A braked film roller turns upright in a stretch-wrapping unit. Its upper shaft end has to be designed. Heights are above the roller's top end face.

- Roller end: steel, with a counterbore 41.99 mm wide and 12 mm deep.
- Bearing: a flange unit with a 20 mm bore and grub screws, from 33 to 64 mm, fitted from above.
- Brake drum: bore 20.03 mm, from 88 to 118 mm, also from above. A 6 mm spring pin through drum and shaft, at 109 mm, drives it.
- Brake torque: 4.7 N m. Film loads the bearing with about 100 N, and the brake pad pushes sideways with 200 N at 71 mm.
- Drum and bearing must run true with the roller.
- 300 a year.

Bearing and drum both slide on from above, so above the roller the shaft keeps one diameter, 19.99 mm, with a chamfered end. The loads are small: the bending moment is at most about 9 N m, or 12 MPa. S235 is ample, and it welds well.

The lower end is a disc of 41.9 mm, 12 mm thick. It fills the counterbore, centres the shaft and offers an edge to weld. Shaft and disc are turned as one piece so that they share an axis.

The shaft ends flush with the drum's hub, 118 mm above the roller. A 6 mm cross hole takes the spring pin, and a centre hole in the top supports the piece in the lathe.

The model, in build123d:

```python
"""Roller journal. z = 0 is the disc's underside, on the counterbore's floor, 12 mm below the roller's top end face."""

from build123d import *

UP = (0, 0, 1)
RIGHT = (0, 1, 0)
BEARINGS = {6002: (15, 32, 9), 6004: (20, 42, 12), 6201: (12, 32, 10), 6204: (20, 47, 14), 6206: (30, 62, 16)}  # ISO 15: bore, outside, width
SLIP = 0.012  # a journal is so much smaller than its bearing's bore: ISO 286 g6
BRAKE_LOW = 72
BRAKE_L = 520
DRUM_PIN_Z = 703


def at(x, y, z, up=UP, along=None):
    return Location(Plane((x, y, z), x_dir=along, z_dir=up))


def outline(points, r=0, plane=Plane.XY):
    with BuildSketch(plane) as flat:
        Polygon(*points, align=None)
        if r:
            fillet(flat.vertices(), r)
    return flat.sketch


def profile(*points):
    """Half the section of a turned piece, as (diameter, z) or (diameter, z, chamfer)."""
    spots, out = [Vector(p[0] / 2, p[1]) for p in points], []
    for k, (p, spot) in enumerate(zip(points, spots)):
        out += [spot + (spots[n % len(spots)] - spot).normalized() * p[2] for n in (k - 1, k + 1)] if len(p) > 2 else [spot]
    return outline(out, plane=Plane.XZ)


def holes(d, points, way=UP, length=60):
    with Locations(*[at(*(*p, 0)[:3], way) for p in points]):
        Cylinder(d / 2, length, mode=Mode.SUBTRACT)


def journal(size):
    return BEARINGS[size][0] - SLIP


JOURNAL_Z = BRAKE_LOW + BRAKE_L + 2 - BEARINGS[6004][2]

with BuildPart() as shaft:
    _, seat, width = BEARINGS[6004]
    top = DRUM_PIN_Z + 9 - JOURNAL_Z
    revolve(profile((0, 0), (seat - 0.1, 0, 0.5), (seat - 0.1, width, 0.5), (journal(6204), width), (journal(6204), top, 1), (4, top), (0, top - 3.5)))
    holes(6, [(0, 0, DRUM_PIN_Z - JOURNAL_Z)], RIGHT)

result = shaft.part
```
